The left end of a press brake's back gauge runs on a ledge inside the frame. It carries half of a 95 kg gauge and takes 1,500 N lengthwise, which the sheet puts on the gauge 320 mm above the axis of its drive screw. Distances are inward from the frame's side wall and back from the bend line. The top must be 61 mm above four M12 threads in the wall, at 130, 370, 610 and 850 mm back. On it go a linear rail 50 mm in, with M6 screws every 60 mm from 90 to 870 mm and two carriages 90 mm apart; screw bearings centred 124 mm in, with M8 screws 70 mm apart at 87, 870 and 889 mm; M12 rubber stops 178 mm in, at 117 and 843 mm; and a chain guard with M6 screws 186 mm in, at 874 and 898 mm. Two sensor plates bolt to the inner edge at 145 and 815 mm, each by two M5 screws 24 mm apart. 150 a year.

What the ledge needs is a flat top square to a flat back, and rolled angle gives both nearly finished. I saw it from unequal S235 angle and machine the outside faces, so that rail and bearings sit true; 12 mm of thickness remains.

The top leg is 200 mm wide, which takes in the chain guard's screws 186 mm from the wall. The other leg hangs 100 mm down the wall and holds four 13.5 mm holes for the M12 bolts. The length, from 70 to 915 mm behind the bend line, covers all the fittings.

Strength is no issue. Half the gauge's weight is 470 N on the rail, 50 mm out. The 1,500 N does more: 320 mm above the screw, it tips the gauge with 480 N m, which presses the rear carriage down with 5,300 N and lifts the front one as hard. Even if the rear carriage took all the weight too, 5,800 N in all, and a strip only 90 mm long carried it, the root, 38 mm from the rail's middle, would see 102 MPa, well under the 235 at which S235 yields. The thickness serves this load as well as the threads. All the fittings on top screw into holes tapped right through. The inner edge, 12 mm high, takes the sensor plates' M5 threads in its middle, 12 mm deep.

The model, in build123d:

```python
"""Left shelf. x = 0 is the machine's middle, so the side wall's face is at x = -1270; y runs back from the bend line and z up from the floor.

It is drawn for the right side, at +x, and mirrored at the end."""

from build123d import *

SIDES = (-1, 1)  # left, right
DOWN = (0, 0, -1)
RIGHT = (1, 0, 0)
LOW = (Align.CENTER, Align.CENTER, Align.MIN)
CUT = Mode.SUBTRACT
PITCH = {2.5: 0.45, 3: 0.5, 4: 0.7, 5: 0.8, 6: 1, 8: 1.25, 10: 1.5, 12: 1.75, 16: 2, 20: 2.5, 24: 3, 30: 3.5}
CLEAR = {3: 3.4, 4: 4.5, 5: 5.5, 6: 6.6, 8: 9, 10: 11, 12: 13.5, 16: 17.5, 24: 26, 30: 32}
HEAD = {2.5: 4.5, 3: 5.5, 4: 7, 5: 8.5, 6: 10, 8: 13, 10: 16, 12: 18, 16: 24, 24: 36}
RAIL_PITCH = 60  # rail holes' pitch
FIXED_END_AXIS = 34  # foot to axis
FIXED_END_PX = 70  # foot holes across
FIXED_END_PZ = 19  # foot holes along the axis
FREE_END_B = 12  # bearing's width
BETWEEN_HOUSINGS = 2540
GAUGE_TRAVEL = 600
HOUSING_IN = BETWEEN_HOUSINGS / 2
GAUGE_AT, GAUGE_NEAREST = 430, 20  # from the bend line to the fingers' noses, when these are set forward
OVERTRAVEL, GAUGE_BRAKING = 20, 15  # to a buffer: from the end of the travel, and from the limit sensor
GAUGE_RANGE = (GAUGE_NEAREST - OVERTRAVEL - GAUGE_AT, GAUGE_NEAREST + GAUGE_TRAVEL + OVERTRAVEL - GAUGE_AT)
SCREW_X = 1146
SCREW_Z = 650
SCREW_Y = (93, 860)
SHELF_TOP, SHELF_IN, SHELF_T, SHELF_Y = SCREW_Z - FIXED_END_AXIS, HOUSING_IN - 200, 12, (70, 915)
SHELF_SCREW_Y, SHELF_SCREW_Z = (130, 370, 610, 850), 555
RAIL_X, RAIL_MID = 1220, 480
RAIL_SCREW_Y = [RAIL_MID + (k + 0.5) * RAIL_PITCH for k in range(-7, 7)]
FREE_END_Y = SCREW_Y[0] - FREE_END_B / 2
SUPPORT_SCREWS = [(SCREW_X + s * FIXED_END_PX / 2, y) for y in (FREE_END_Y, SCREW_Y[1] + 10, SCREW_Y[1] + 10 + FIXED_END_PZ) for s in SIDES]
SADDLE_Y = 590
SADDLE_L = 60
BUFFER_D = 26
GAUGE_STOPS = [(SHELF_IN + 22, SADDLE_Y + end + s * (SADDLE_L + BUFFER_D) / 2) for end, s in zip(GAUGE_RANGE, SIDES)]
CHAIN_GUARD_SCREWS = [(SHELF_IN + 14, y) for y in (874, 898)]
GAUGE_SENSOR_Y = [SADDLE_Y + end + s * (SADDLE_L / 2 - GAUGE_BRAKING) for end, s in zip(GAUGE_RANGE, SIDES)]  # they see the saddle's edge 3 before it reaches their axis


def on(points, out, across=None):
    """Places at the points, with z along out and x along across."""
    return [Location(Plane(origin=p, z_dir=out, x_dir=across)) for p in points]


def rods(points, way, d, length, mode=Mode.ADD):
    with Locations(*on(points, way)):
        Cylinder(d / 2, length, align=LOW, mode=mode)


def drilled(points, way, d, depth):
    rods(points, way, d, depth, CUT)


def cleared(points, way, m, depth, sunk=0):
    """Clearance holes for screws of size m, counterbored by sunk."""
    drilled(points, way, CLEAR[m], depth)
    if sunk:
        drilled(points, way, HEAD[m] + (2 if m > 6 else 1), sunk)


def tapped(points, way, m, depth):
    """Blind tapped holes; the core drill goes three pitches further."""
    drilled(points, way, m, depth)
    drilled(points, way, m - PITCH[m], depth + 3 * PITCH[m])


def outline(corners):
    """A face from corners (u, v), or (u, v, radius) where one is rounded."""
    with BuildSketch(mode=Mode.PRIVATE) as shape:
        with BuildLine():
            Polyline(*[c[:2] for c in corners], close=True)
        make_face()
        for u, v, radius in [c for c in corners if len(c) == 3]:
            fillet(shape.vertices().sort_by_distance((u, v, 0))[0], radius)
    return shape.sketch


def prism(axis, section, span, mode=Mode.ADD):
    """Extrudes a section along an axis. It is drawn in (y, z) for X, (x, z) for Y and (x, y) for Z."""
    a, b = sorted(span) if isinstance(span, tuple) else (-span / 2, span / 2)
    plane = {"X": Plane.YZ.offset(a), "Y": Plane.XZ.offset(-b), "Z": Plane.XY.offset(a)}[axis]
    extrude(plane * (outline(section) if isinstance(section, list) else section), amount=b - a, dir=plane.z_dir, mode=mode)


def handed(part, side):
    """The part as drawn for the right side, or its mirror image for the left."""
    return part if side > 0 else mirror(part, about=Plane.YZ)


side = -1

top, under, web = SHELF_TOP, SHELF_TOP - SHELF_T, HOUSING_IN - SHELF_T
with BuildPart() as shelf:
    prism("Y", [(SHELF_IN, top), (SHELF_IN, under), (web, under), (web, top - 100), (HOUSING_IN, top - 100), (HOUSING_IN, top)], SHELF_Y)
    cleared([(web, y, SHELF_SCREW_Z) for y in SHELF_SCREW_Y], RIGHT, 12, SHELF_T)
    for holes, m in (([(RAIL_X, y) for y in RAIL_SCREW_Y] + CHAIN_GUARD_SCREWS, 6), (SUPPORT_SCREWS, 8), (GAUGE_STOPS, 12)):
        drilled([(x, y, top) for x, y in holes], DOWN, m, SHELF_T)
    if side < 0:
        tapped([(SHELF_IN, y + s * 12, top - SHELF_T / 2) for y in GAUGE_SENSOR_Y for s in SIDES], RIGHT, 5, 12)

result = handed(shelf.part, side)
```
